- 1,600 a year, four in each electrical cabinet of a milling machine.
- The part holds the cabinet's mounting plate 8 mm in front of the 2 mm steel back wall. Nuts and screw ends stand up to 3 mm out of the plate's rear face and mustn't touch the wall.
- At each of the four places, two M10 screws, 36 mm apart on a level line, pass through plate, spacer and wall into a steel bar behind. They clamp everything together.
- From the middle between the two screws, the plate's nearest edges are 55 mm away sideways and 18 mm up or down. The spacer shouldn't show beyond them.
- Plate and electrical units weigh about 50 kg, or some 125 N for each place.
- One person lifts the bare plate in from the front and can't reach behind it.
- The inside of the cabinet is dry.

Everything between screw head and bar is squeezed, so the spacer must not creep. A plastic one would, and the screws would work loose. I cut it from 8 mm mild steel plate, which gives the distance without any machining and leaves 5 mm between the screw ends and the wall.

One pad takes both screws. It measures 64 x 28 mm, with 11 mm holes 36 mm apart, so 8.5 mm of steel remains beyond each hole at the ends and at the sides. The pad stays inside the mounting plate's edges. Two separate rings would do the same work but double the pieces to place.

Nobody can hold loose pads behind the plate while lifting it in. The spacers are therefore welded to the back wall beforehand, which mild steel allows, and are powder coated with the cabinet. The weight of 125 N is small for a joint clamped by two M10 screws. Corners are rounded by 6 mm.

The model, in build123d:

```python
"""Plate spacer."""

from build123d import *

SHEET = 2  # guards, pans, covers and cabinet
CABINET_Y = (835, 1055)
PLATE_Y = (845, 848)
UP = (0, 0, 1)
RIGHT = (1, 0, 0)
BACK = (0, 1, 0)
CUT = Mode.SUBTRACT
SIDES = (-1, 1)
AXES = {"X": RIGHT, "Y": BACK, "Z": UP}
ON = (Align.CENTER, Align.CENTER, Align.MIN)


def about(half, middle=0):
    return middle - half, middle + half


def size(span):
    return span[1] - span[0]


def facing(point, way, x_way=None):
    """A place whose z points that way."""
    return Location(Plane(point, x_dir=x_way, z_dir=way))


def outline(axis, at, points):
    """Points of a plane across that axis: (y, z) for X, (x, z) for Y, (x, y) for Z."""
    return [{"X": (at, u, v), "Y": (u, at, v), "Z": (u, v, at)}[axis] for u, v, *_ in points]


def corners(us, vs, r=0):
    return [(us[0], vs[0], r), (us[1], vs[0], r), (us[1], vs[1], r), (us[0], vs[1], r)]


def sketched(axis, at, points):
    """An outline across an axis; a point's third number rounds that corner."""
    spots = outline(axis, at, points)
    face = Face(Wire.make_polygon(spots))
    for spot, (_, _, *r) in zip(spots, points):
        if r and r[0]:
            face = face.fillet_2d(r[0], [face.vertices().sort_by_distance(spot)[0]])
    return face


def rims_rounded(solid, axis, levels, r):
    ends = [face for face in solid.faces().filter_by(Axis((0, 0, 0), AXES[axis])) if any(abs(face.center().dot(Vector(AXES[axis])) - level) < 0.01 for level in levels)]
    return solid.fillet(r, [edge for face in ends for edge in face.edges()]) if r else solid


def prism(axis, span, points, mode=Mode.ADD, r=0):
    """An outline extruded along an axis, with the rims of both ends rounded by r."""
    add(rims_rounded(Solid.extrude(sketched(axis, span[0], points), Vector(AXES[axis]) * size(span)), axis, span, r), mode=mode)


def rounds(axis, span, d, centres=((0, 0),), mode=Mode.ADD):
    """Bosses or bores along an axis."""
    with Locations(*[facing(p, AXES[axis]) for p in outline(axis, min(span), centres)]):
        Cylinder(d / 2, abs(size(span)), align=ON, mode=mode)


CLEARANCE = {3: 3.4, 4: 4.5, 5: 5.5, 6: 6.6, 8: 9, 10: 11, 12: 13.5}
thick = PLATE_Y[0] - CABINET_Y[0] - SHEET

with BuildPart() as pad:
    prism("Y", (0, thick), corners(about(32), about(14), 6))
    rounds("Y", (0, thick), CLEARANCE[10], [(s * 18, 0) for s in SIDES], CUT)

result = pad.part
```
